- A drone's satellite and radio antenna needs a stand on the milled root of a front arm.
- Datum: the arm root's flat top face (z = 0), at the antenna's axis; x points outward along the arm.
- M4 threads, 9 mm deep, at (0, ±33). Two 3 mm coax leads come up at (4, 0).
- An open pocket in that face, from x = -51 to -14 and y = -28 to 28, must be covered.
- The antenna is 34 mm across, 51 high and 40 g. A 31.8 mm spigot, 5 mm long, is bonded in from above.
- The aircraft's nose beside it is 62 mm high on this datum; the antenna must stand wholly above it.
- Blade tips pass 43 mm outward of the axis, at z = 85.
- A hand may knock the antenna's middle with 50 N.
- Rain, spray and rotor wash.
- 120 a year.

The antenna must clear a 62 mm nose, so the post is 66 mm high. It stays below the blades at 85 mm, and its radius of 27 mm keeps it 16 mm outside the tips' circle.

It is a hollow PA12 print with a 2.5 mm wall. A 50 N knock 91.5 mm up gives 4.6 N m, which is 0.9 MPa in the 54 mm tube, so the wall has ample strength. The foot works harder: as the post tips over the tube's edge, 27 mm from the line of the screws, each screw holds 85 N. With a lever of 6 mm that bends its 13 × 3 mm strip to 26 MPa, a little over half of PA12's strength of about 48 MPa. Inside, the bore narrows through a cone to a 32 mm mouth for the antenna's spigot. Loose powder leaves through the same mouth.

The 3 mm foot does two jobs. A cross-strip carries the M4 screws at ±33 mm, far enough out for their heads to clear the tube by about 2 mm. A 52 × 62 mm plate behind it laps the pocket by at least 3 mm all round. Water would creep under a dry joint and stand in the pocket, so the foot must be bedded in sealant. A 6.6 mm hole in the floor passes both coax leads side by side.

The model, in build123d:

```python
"""Antenna post."""

from build123d import *

POST_LEAD = 4
POST_D = 54
POST_H = 66
POST_SCREW = 33
ANTENNA_D = 34
SKIN = 2.5  # wall of the post
CLEAR = {3: 3.4, 4: 4.5, 5: 5.5, 6: 6.6, 8: 9}
DOWN = (Align.CENTER, Align.CENTER, Align.MAX)
CUT = Mode.SUBTRACT


def drilled(d, depth):
    Cylinder(d / 2, depth, align=DOWN, mode=CUT)


def outline(points, inset=0):
    with BuildSketch() as sketch:
        Polygon(*points, align=None)
        if inset:
            offset(amount=-inset, kind=Kind.INTERSECTION)
    return sketch.sketch


def section(points):
    """Half the section of a round piece, as (radius, z)."""
    return Plane.XZ * outline(points)


with BuildPart() as post:
    with BuildSketch():  # the foot covers the pocket in the arm's root
        with Locations((-28, 0)):
            RectangleRounded(52, 62, 8)
        SlotCenterToCenter(2 * POST_SCREW, 13, rotation=90)
    extrude(amount=3)
    revolve(section([(0, 0), (POST_D / 2, 0), (POST_D / 2, POST_H - 4), (POST_D / 2 - 4, POST_H), (0, POST_H)]))
    inside, mouth = POST_D / 2 - SKIN, ANTENNA_D / 2 - 1
    revolve(section([(0, 4), (inside, 4), (inside, POST_H - 12), (mouth, POST_H - 6), (mouth, POST_H), (0, POST_H)]), mode=CUT)
    with Locations((0, -POST_SCREW, 3), (0, POST_SCREW, 3)):
        drilled(CLEAR[4], 3)
    with Locations((POST_LEAD, 0, 4)):
        drilled(CLEAR[6], 4)

result = post.part
```
